Rain must not enter a cast camera housing at the upright joint between its two halves. Four M4 screws draw the halves onto steel spacers, 7 mm across, which hold the faces 1.2 mm apart. Seen from the side, with the tilt axis as origin, the faces form a ring of 160 mm diameter with 5 mm walls, over a trunk 155 mm wide that ends 105 mm down, with 5 mm walls and a 9 mm floor. Bosses of 16 mm surround the spacers, which lie 74 mm out at 44 degrees to each side of upright, and at (±72.6, −66). Dowels of 4 mm cross at (±52, −100.5). A 30 mm spindle pilot, sealed by its own flange, fills the middle of the floor. It faces sun and frost; 40 a year.

The spacers fix the gap, so the sheet's thickness sets the squeeze. At 1.5 mm it is pressed to 1.2 mm, or 20%, enough to fill the marks of milling without the rubber creeping out. EPDM stands sun, frost and rain. The sheet must be of 40 Shore A: the commoner 70 Shore A is over three times as stiff, and could hold the halves off their spacers. It is cut flat from sheet, with no mould.

The outline follows the housing's walls and floor. At each screw the rubber widens inward to a 7 mm radius round the centre. The hole for the spacer is 7.3 mm, so the spacer bears on metal and not on rubber. That leaves over 3 mm of rubber on the inner side of every spacer, where the seal has to be unbroken.

The dowel holes are 4.2 mm, and the dowels locate the gasket while the housing is closed. The floor strip is left open for 31 mm in the middle, where the pilot crosses the joint.

CAD program (CadQuery, mm):

```python
"""Shell gasket, seen from the side: x across, y up, the tilt axis at the origin; open at the spindle's pilot."""

import math
import cadquery as cq

SPINDLE_PILOT = 30
SEAM_GASKET = 1.5
SEAM_SPACER = (4.3, 7)
TRUNK_D = 155
TRUNK_H = 105
BARREL_D = 160
SHELL = 5
SHELL_FLOOR = 9
SHELL_TOP_SCREW = (74, 44)  # radius, degrees from upright
SHELL_LOW_SCREW = (72.6, -66)
SHELL_DOWEL_Y = 52


def polar(r, degrees, about=(0, 0)):
    return about[0] + r * math.cos(math.radians(degrees)), about[1] + r * math.sin(math.radians(degrees))


SHELL_SCREWS = [*(polar(SHELL_TOP_SCREW[0], 90 + s * SHELL_TOP_SCREW[1]) for s in (-1, 1)), *((s * SHELL_LOW_SCREW[0], SHELL_LOW_SCREW[1]) for s in (-1, 1))]
SHELL_DOWELS = [(s * SHELL_DOWEL_Y, SHELL_FLOOR / 2 - TRUNK_H) for s in (-1, 1)]
SHELL_RIB_D = 16

cavity = (
    cq.Workplane("XY")
    .circle(BARREL_D / 2 - SHELL)
    .extrude(SEAM_GASKET)
    .moveTo(0, -(TRUNK_H - SHELL_FLOOR) / 2)
    .rect(TRUNK_D - 2 * SHELL, TRUNK_H - SHELL_FLOOR)
    .extrude(SEAM_GASKET)
    .pushPoints(SHELL_SCREWS)
    .circle(SHELL_RIB_D / 2 - 1)
    .cutBlind(SEAM_GASKET)
)

part = (
    cq.Workplane("XY")
    .circle(BARREL_D / 2)
    .extrude(SEAM_GASKET)
    .moveTo(0, -TRUNK_H / 2)
    .rect(TRUNK_D, TRUNK_H)
    .extrude(SEAM_GASKET)
    .cut(cavity)
    .pushPoints(SHELL_SCREWS)
    .circle(SEAM_SPACER[1] / 2 + 0.15)
    .cutBlind(SEAM_GASKET)
    .pushPoints(SHELL_DOWELS)
    .circle(2.1)
    .cutBlind(SEAM_GASKET)
    .moveTo(0, -TRUNK_H)
    .rect(SPINDLE_PILOT + 1, 3 * SHELL_FLOOR)
    .cutBlind(SEAM_GASKET)
)

result = part
```
